This hinge carries a 0.35 kg cabinet door at its lower edge; turned over, it serves at the upper edge of a door of the opposite hand. It must also stop the door at 95° and hold it open there. Datum: the pivot axis, at the door's edge.

- Bearing: 6.3 mm hole in HIPS, 5 mm deep, its seat 1 mm below the datum.
- Sill: 1.7 mm below, rising 1° toward the back; its front edge is 6 mm before the axis, its back edge 18 mm behind, bevelled down by 1 mm over the next 2.3 mm, where the sill ends.
- Stop: a slot through the 2.3 mm sill, 40.5 to 51.5 mm from the axis, ending 2 mm before it. Load 92 N.
- Door socket: 10.4 mm wide, centred 3.5 mm right, from 4 mm before the axis to 14 mm behind, 8.9 mm high.
- Screw bosses: face 14 mm behind, 15 and 44 mm right, 6.5 mm up, for 2.9 mm screws.
- Room behind the door: 52 mm radius, 10 mm high.
- 100,000 a year; steam, no grease.

Acetal suits all three jobs: it slides dry on HIPS, springs back well and isn't harmed by steam. I injection mould the hinge in one piece.

A 6 mm stem turns in the bearing, under a 7.5 mm collar that carries the door. A hollow hub fills the socket, and a 3 mm arm takes the two screws. Behind it a flat quadrant, 3.5 mm thick and 51 mm in radius, swings out with the door.

The stop lug sits 46 mm out, in the middle of the slot, with 1.5 mm free on either side. It is 8 x 3.5 mm; 92 N acting 2.85 mm from its root gives 16 MPa, and acetal yields at about 65.

To hold the door open, a pip on a 22 mm tongue presses 0.9 mm into the sill's line and drops over its front edge at full swing. At the back the sill has risen by 0.4 mm, and the 2 mm thick tongue is strained 0.8%, which acetal recovers from. Shut, the pip lies behind the sill and the tongue rests.

CAD program (CadQuery, mm):

```python
"""Right-hand hinge. Under the right door and over the left one; the pivot is the z axis, the door's edge z = 0"""

from math import radians, tan
import cadquery as cq

WALL = 2
DRAFT = 1
RIB_DRAFT = 0.5
EDGE_R, LEAD_IN = 1, 0.5
GAP = 1.7
RIB_INSET = 6.5
WEB_Y = 20
PIVOT_Y = 6
COLLAR_D = 7.5
COLLAR_H = 1
SWING = 95
PIVOT_D = 6
PIVOT_L = 5
PIVOT_CORE = 2.5
HUB_X, HUB_W, HUB_H, HUB_PLAY = 3.5, 10, 8.5, 0.2
HINGE_T, QUADRANT_R, QUADRANT_HEEL, ARM_T, ARM_H = 3.5, 51, 6, 3, 9.5
ARM_Y = WEB_Y - PIVOT_Y
LUG_R = 46
LUG_W = 8
LUG_T = 3.5
LUG_H = 4.5
STOP_Y = 4
TONGUE_L, TONGUE_W, TONGUE_T, TONGUE_SLIT = 22, 7, 2, 1.5
PIP_X, PIP_R, PIP_PRESS = 24.5, 3, 0.9  # rubs on sill or roof, and drops over its front edge at full swing
PIP = (cq.Location((0, 0, 0), (0, 0, 1), SWING) * cq.Location((PIP_X, -PIVOT_Y - PIP_R / 2, 0))).toTuple()[0]
HINGE_SCREW_X = (15, 44)
CLEAR_D = 3.2


def rise(run, angle):
    return run * tan(radians(angle))


def rounded_rect(width, height, radius):
    return cq.Sketch().rect(width, height).vertices().fillet(radius)


def hinge_screw_holes():
    return (
        cq.Workplane("XZ", origin=(0, ARM_Y, 0))
        .pushPoints([(x, RIB_INSET) for x in HINGE_SCREW_X])
        .circle(CLEAR_D / 2)
        .extrude(-ARM_T)
    )


hub_y, tip = WALL + HUB_PLAY - PIVOT_Y, -COLLAR_H - PIVOT_L

# Quadrant, with an arm along its front edge that is screwed behind the door's rail
quadrant = (
    cq.Sketch()
    .circle(QUADRANT_R)
    .push([(QUADRANT_R - QUADRANT_HEEL, EDGE_R + QUADRANT_R / 2)])
    .rect(2 * QUADRANT_R, QUADRANT_R, mode="i")
    .reset()
    .vertices(">Y")
    .fillet(EDGE_R)
)
step = (
    cq.Workplane("YZ")
    .polyline([
        (ARM_Y, 0),
        (QUADRANT_R + 1, 0),
        (QUADRANT_R + 1, HINGE_T),
        (ARM_Y + ARM_T, HINGE_T),
        (ARM_Y + ARM_T - rise(ARM_H - HINGE_T, RIB_DRAFT), ARM_H),
        (ARM_Y, ARM_H),
    ])
    .close()
    .extrude(QUADRANT_R, both=True)
)
hinge = cq.Workplane().placeSketch(quadrant).extrude(ARM_H, taper=DRAFT).intersect(step)

# Hollow hub, which lies in the door's socket
hub_front = HUB_W / 2 - rise(ARM_Y - hub_y, RIB_DRAFT)
hub = (
    cq.Workplane()
    .polyline([
        (HUB_X - hub_front, hub_y),
        (HUB_X + hub_front, hub_y),
        (HUB_X + HUB_W / 2, ARM_Y),
        (HUB_X - HUB_W / 2, ARM_Y),
    ])
    .close()
    .extrude(HUB_H)
)
hollow = (
    cq.Workplane(origin=(HUB_X, (hub_y + WALL + ARM_Y) / 2, HUB_H))
    .placeSketch(rounded_rect(HUB_W - 2 * WALL, ARM_Y - hub_y - WALL, EDGE_R))
    .extrude(ARM_T - HUB_H, taper=DRAFT)
)
hinge = hinge.union(hub).cut(hollow).cut(hinge_screw_holes())

# Collar and cored stem
stem = (
    cq.Workplane("XZ")
    .polyline([
        (PIVOT_CORE / 2 - rise(-tip, RIB_DRAFT), 0),
        (COLLAR_D / 2, 0),
        (COLLAR_D / 2, -COLLAR_H),
        (PIVOT_D / 2, -COLLAR_H),
        (PIVOT_D / 2, tip + LEAD_IN),
        (PIVOT_D / 2 - LEAD_IN, tip),
        (PIVOT_CORE / 2, tip),
    ])
    .close()
    .revolve(360, (0, 0, 0), (0, 1, 0))
)
hinge = hinge.union(stem)

# Stop lug
lug = (
    cq.Workplane(origin=(LUG_R, STOP_Y - PIVOT_Y + LUG_T / 2, 0))
    .placeSketch(rounded_rect(LUG_W, LUG_T, EDGE_R))
    .extrude(-LUG_H, taper=RIB_DRAFT)
    .rotate((0, 0, 0), (0, 0, 1), SWING)
)
hinge = hinge.union(lug)

# Springy tongue with its pip, cored from behind
slit = (
    cq.Workplane(origin=(PIP[0] + (TONGUE_L - TONGUE_W / 2 - TONGUE_SLIT) / 2, PIP[1], HINGE_T))
    .placeSketch(rounded_rect(TONGUE_L + TONGUE_W / 2 + TONGUE_SLIT, TONGUE_W + 2 * TONGUE_SLIT, LEAD_IN))
    .extrude(-HINGE_T - 1, taper=DRAFT)
)
tongue = (
    cq.Workplane(origin=(PIP[0] + TONGUE_L / 2, PIP[1], 0))
    .slot2D(TONGUE_L + TONGUE_W, TONGUE_W)
    .extrude(TONGUE_T)
)
pip = (
    cq.Workplane(origin=(PIP[0], PIP[1], PIP_R - GAP - PIP_PRESS))
    .sphere(PIP_R)
    .cut(
        cq.Workplane(origin=(PIP[0], PIP[1], 0))
        .box(3 * PIP_R, 3 * PIP_R, 3 * PIP_R, centered=(True, True, False))
    )
)
core = (
    cq.Workplane(origin=(PIP[0], PIP[1], TONGUE_T))
    .circle(PIP_R / 2)
    .extrude(-TONGUE_T, taper=DRAFT)
)
hinge = hinge.cut(slit).union(tongue).union(pip).cut(core)

result = hinge
```
